Halfway up a table robot's base, a deck carries the main circuit board and ties four columns together. The datum is the waist axis, x sideways and y rearward.
- Columns at (±64, -30) and (±64, 88): M4 threaded spacers clamp the deck from above and below. Together they carry about 35 N from the upper robot.
- The board is 110 x 130 mm, centred at (0, 28), and stands 6 mm above the deck's upper face, on 8 mm standoffs that start flush with its underside. Its M3 holes are at (±50, ±60) and (-20, 3) from its centre.
- A power plug near the board's middle, at (-4, 3) from its centre, is pushed in with about 50 N.
- Warm air rises from the motors and battery below and must pass.
- Leads run in front of y = -55 and behind y = 102; stay within x = ±80.
- Ten a year, dry indoor use.

A flat plate with holes does this job, so it is laser-cut from 2 mm 5052-H32 sheet. It measures 146 x 146 mm with 9 mm corners, and sits between the two runs of leads.

The columns pass through 4.5 mm holes, and the spacers clamp the sheet directly, so the upper robot's weight never bends the deck. The board stands on five clinched standoffs in 4.2 mm holes.

Two windows, 104 x 40 and 104 x 48 mm, let air reach the board's underside and save about 48 g. Between them I leave a bar 16 mm wide for the fifth standoff, which supports the board 16 mm from the power plug. The standoff is 32 mm from one end of the bar and 72 mm from the other. Treating the bar as held at both ends, 50 N gives 50 x 32 x 72² / 104² = 767 N mm at the nearer end, which is 72 MPa over the full 16 mm. At the standoff it gives 2 x 50 x 32² x 72² / 104³ = 472 N mm, which is 60 MPa over the 11.8 mm left beside the hole. Both are under half of yield.

The model, in build123d:

```python
"""Board deck."""

from build123d import *

SHEET = 2
CLEAR_M4 = 4.5
STUD_HOLE = 4.2
POSTS = [(s * 64, y) for y in (-30, 88) for s in (1, -1)]
DECK_SIZE, DECK_Y = (146, 146, 9), 25
CONTROLLER_Y = 28
CONTROLLER_HOLES = [(x, y) for x in (-50, 50) for y in (-60, 60)] + [(-20, 3)]
CUT = Mode.SUBTRACT


def deck_outline():
    with BuildSketch() as outline:
        with Locations((0, DECK_Y)):
            RectangleRounded(*DECK_SIZE)
        with Locations(*POSTS):
            Circle(CLEAR_M4 / 2, mode=CUT)
    return outline.sketch


with BuildPart() as deck:
    extrude(deck_outline(), amount=SHEET)
    with BuildSketch():
        with Locations((0, CONTROLLER_Y)):
            with Locations((0, 31)):
                RectangleRounded(104, 40, 10)
            with Locations((0, -29)):
                RectangleRounded(104, 48, 10)
            with Locations(*CONTROLLER_HOLES):
                Circle(STUD_HOLE / 2)
    extrude(amount=SHEET, mode=CUT)

result = deck.part
```
